Between a small servo motor and the reducer that turns a robot's tool sits this carrier, which also fixes both to the wrist casting and keeps grease in with 1 mm O-rings. With the casting's face as zero, the casting has a Ø70 bore 10 deep and six M4 threads on Ø82; on that side the motor has a Ø30 spigot 2.5 high, four M4 screws on Ø46 and a shaft 25 mm long, which must end 3 mm beyond the reducer's mounting face. The reducer, outside, has a Ø48 spigot 6 long, a Ø79 body and eight M4 screws on Ø68. The drive peaks at 33 N m, and 300 carriers are needed a year.

Motor, reducer and casting must share one axis, so all three fits are diameters on a turned ring of 6061-T6.

The shaft sets the thickness: 25 − 3 = 22 mm between the motor's face and the reducer's. I split it into a Ø70 spigot 9 mm long in the casting and a Ø94 flange 13 mm thick outside. The bore is Ø30 for the motor and opens to Ø48 for the reducer.

The six screws into the casting stand on Ø82, partly under the reducer's Ø79 rim. Their heads are therefore sunk 5 mm, and they go in before the reducer does. The motor is screwed on first of all, at the bench, because its screws can't be reached once the spigot is in the casting.

Each bore has a shallow step at its mouth, 0.75 mm deep, which squeezes a 1 mm O-ring by a quarter when the motor or reducer is drawn down.

CAD program (build123d, mm):

```python
"""Motor flange."""

import math
from collections import namedtuple
from build123d import *

LEAD = 0.8  # lead-in of seats
EDGE = 0.5  # chamfer of turned pieces
PLAY = 0.04  # a spigot is so much smaller than its seat
PITCH = {3: 0.5, 4: 0.7, 5: 0.8, 6: 1, 8: 1.25, 10: 1.5, 12: 1.75}
CLEAR = {3: 3.4, 4: 4.5, 5: 5.5, 6: 6.6, 8: 9, 10: 11, 12: 13.5, 16: 18}
SINK = {3: 6, 4: 8, 5: 10, 6: 11, 8: 15, 10: 18, 12: 20, 16: 32}
FINE_CORD = 1
Motor = namedtuple("Motor", "frame pcd screw flange spigot nose shaft reach key key_l tip stator brake length cap cap_corner cord")
MOTOR_40 = Motor(40, 46, 4, 5, 30, 2.5, 8, 25, 3, 10, 3, 58, 89, 104, 40, 0, FINE_CORD)  # J6
RING_Z = -98
THROAT_D = 70
ADAPTER_D, ADAPTER_T, ADAPTER_SPIGOT, ADAPTER_PCD = 94, 13, 9, 82
J6_PCD = 68
J6_SPIGOT = 48
J6_SPIGOT_L = 6
X, Y, Z = Vector(1, 0, 0), Vector(0, 1, 0), Vector(0, 0, 1)


def facing(origin, normal, across=None):
    """A plane that looks along normal. Its x is the product's x, or y where it looks along x."""
    return Plane(origin=origin, x_dir=across or (Y if abs(normal.X) > 0.99 else X), z_dir=normal)


def polar(r, angle):
    return r * math.cos(math.radians(angle)), r * math.sin(math.radians(angle))


def ring(pcd, count, first=0):
    return [polar(pcd / 2, first + 360 * k / count) for k in range(count)]


def outline(plane, points):
    """A closed outline; a third number rounds that corner."""
    area = sum(a[0] * b[1] - a[1] * b[0] for a, b in zip(points, points[1:] + points[:1]))
    with BuildSketch(plane) as shape:
        Polygon(*[p[:2] for p in (points if area > 0 else points[::-1])], align=None)
        for p in points:
            if len(p) > 2 and p[2]:
                fillet(shape.vertices().sort_by_distance((*p[:2], 0))[0], p[2])
    return shape.sketch


def panel(plane, u0, u1, v0, v1, r=0):
    return outline(plane, [(u0, v0, r), (u1, v0, r), (u1, v1, r), (u0, v1, r)])


def disc(plane, d, at=(0, 0)):
    with BuildSketch(plane) as shape:
        with Locations(at):
            Circle(d / 2)
    return shape.sketch


def rod(plane, d, low, high, at=(0, 0)):
    with BuildPart() as bar:
        extrude(disc(plane.offset(low), d, at), amount=high - low)
    return bar.part


def spun(plane, points):
    """A body of revolution about the plane's z, from (radius, height) corners."""
    with BuildPart() as body:
        revolve(outline(Plane(plane.origin, plane.x_dir, -plane.y_dir), points), axis=Axis(plane.origin, plane.z_dir))
    return body.part


def stepped(steps, inside=False):
    """The (radius, height) corners of a stepped shaft or bore (d, from, to), its outer edges chamfered."""
    way, points = -1 if inside else 1, []
    for k, (d, z0, z1) in enumerate(steps):
        r = d / 2
        proud = lambda n: d and (not 0 <= n < len(steps) or way * (d - steps[n][0]) > 4 * EDGE)
        points += [(r - way * EDGE, z0), (r, z0 + EDGE)] if proud(k - 1) else [(r, z0)]
        points += [(r, z1 - EDGE), (r - way * EDGE, z1)] if proud(k + 1) else [(r, z1)]
    return points


Turned = namedtuple("Turned", "outside inside neck relief bevel nose mouths", defaults=(None, None, 0, None, None))


def nose_drop(shape):
    return shape.nose[0] * math.tan(math.radians(shape.nose[1]))


def outer_profile(shape):
    """The outside's corners; a nose is a long cone in place of the last chamfer."""
    across, _, end = shape.outside[-1]
    points = stepped(shape.outside)
    return points[:-2] + [(across / 2, end - shape.nose[0]), (across / 2 - nose_drop(shape), end)] if shape.nose else points


def inner_profile(shape):
    """The bore's corners; mouths are the radii of a plain bore's two ends, in place of chamfers."""
    across, *ends = shape.inside[0]
    return [(across / 2, z, r) for z, r in zip(ends, shape.mouths)] if shape.mouths else stepped(shape.inside, True)


def turned(shape):
    with BuildPart() as body:
        add(spun(Plane.XY, outer_profile(shape) + inner_profile(shape)[::-1]))
        if shape.neck:
            revolve(panel(Plane.XZ, shape.neck[0] / 2, shape.neck[0] * 2, *shape.neck[1:]), Axis.Z, mode=Mode.SUBTRACT)
        if shape.bevel:
            r, z = shape.outside[0][0] / 2, shape.outside[0][2]
            revolve(outline(Plane.XZ, [(r - shape.bevel, z), (r, z - shape.bevel), (r, z)]), Axis.Z, mode=Mode.SUBTRACT)
        if shape.relief:
            add(rod(Plane.XY, *shape.relief), mode=Mode.SUBTRACT)
    return body.part


Holes = namedtuple("Holes", "name face points d depth kind sink over cored pitch", defaults=("drill", None, 0, 0, None))
Facing = namedtuple("Facing", "name face w h r over cored keep", defaults=(0, 0))
MIDDLE = [(0, 0)]
DRILL_POINT = {"blind": 0.18, "ream": 0.18, "mark": 0.3}  # times the diameter


def tapped(name, face, points, d, depth, **more):
    return Holes(name, face, points, d, depth, "tap", **more)


def cleared(name, face, points, screw, depth, sunk=None, over=0):
    return Holes(name, face, points, CLEAR[screw], depth, "drill", sunk is not None and (SINK[screw], sunk), over)


def tap_drill(holes):
    """Diameter and depth of the hole under a thread."""
    pitch = holes.pitch or PITCH[holes.d]
    return round(holes.d - pitch + 0.001, 1), holes.depth + math.ceil(2 * pitch + 0.5)


def cutters(cut):
    if isinstance(cut, Facing):
        with BuildPart() as room:
            with BuildSketch(cut.face):
                if cut.w == cut.h == 2 * cut.r:
                    Circle(cut.r)
                elif cut.h == 2 * cut.r:
                    SlotOverall(cut.w, cut.h)
                else:
                    add(panel(Plane.XY, -cut.w / 2, cut.w / 2, -cut.h / 2, cut.h / 2, cut.r))
                if cut.keep:
                    Circle(cut.keep / 2, mode=Mode.SUBTRACT)
            extrude(amount=cut.over)
        return [room.part]
    r, top = cut.d / 2, cut.over
    side = [(r, top), (r, -cut.depth), (0, -cut.depth)]
    if cut.kind == "tap":
        core, deep = tap_drill(cut)
        side[2:] = [(core / 2, -cut.depth), (core / 2, -deep), (0, -deep - 0.18 * core)]
    if cut.kind in DRILL_POINT:
        side[1:] = [(r, -cut.depth), (0, -cut.depth - DRILL_POINT[cut.kind] * cut.d)]
    if cut.kind == "seat":
        side[:1] = [*([(r + LEAD, top)] if top else []), (r + LEAD, 0), (r, -LEAD)]
    if cut.kind == "lead":
        side[:1] = [(r + cut.depth, 0)]
    if cut.sink:
        side[:1] = [(cut.sink[0] / 2, top), (cut.sink[0] / 2, -cut.sink[1]), (r, -cut.sink[1])]
    tool = spun(Plane.XY, [(0, top), *side])
    return [cut.face.location * Pos(u, v) * tool for u, v in cut.points]


def machine(cuts):
    """Takes faces and holes off the part that is being built."""
    for cut in cuts:
        add(cutters(cut), mode=Mode.SUBTRACT)


def ring_step(name, face, bore, cord, cored=0):
    """The room of an O-ring of this bore, under the face that is screwed down on it."""
    return Holes(f"{name} O-ring step", face, MIDDLE, bore + 2.6 * cord, 0.75 * cord, "pocket", cored=cored)


RING_FACE = facing((0, 0, RING_Z), -Z)
ADAPTER_THREADS = tapped("motor flange threads", RING_FACE, ring(ADAPTER_PCD, 6), 4, 9)
ADAPTER_SHAPE = Turned([(THROAT_D - PLAY, -ADAPTER_SPIGOT, 0), (ADAPTER_D, 0, ADAPTER_T)],
                       [(MOTOR_40.spigot, -ADAPTER_SPIGOT, ADAPTER_T - J6_SPIGOT_L - 0.5), (J6_SPIGOT, ADAPTER_T - J6_SPIGOT_L - 0.5, ADAPTER_T)])
J6_MOTOR_THREADS = tapped("motor threads", facing((0, 0, -ADAPTER_SPIGOT), -Z), ring(MOTOR_40.pcd, 4, 45), MOTOR_40.screw, 9)
J6_CASE_THREADS = tapped("reducer threads", Plane.XY.offset(ADAPTER_T), ring(J6_PCD, 8, 22.5), 4, 8)
ADAPTER_HOLES = cleared("screw holes", J6_CASE_THREADS.face, ADAPTER_THREADS.points, 4, ADAPTER_T, 5)
ADAPTER_CUTS = [ring_step("motor", J6_MOTOR_THREADS.face, MOTOR_40.spigot, FINE_CORD, MOTOR_40.spigot), ring_step("reducer", J6_CASE_THREADS.face, J6_SPIGOT, FINE_CORD, J6_SPIGOT),
                J6_MOTOR_THREADS, J6_CASE_THREADS, ADAPTER_HOLES]
shape = ADAPTER_SHAPE
cuts = ADAPTER_CUTS

with BuildPart() as piece:
    add(turned(shape))
    machine(cuts)

result = piece.part
```
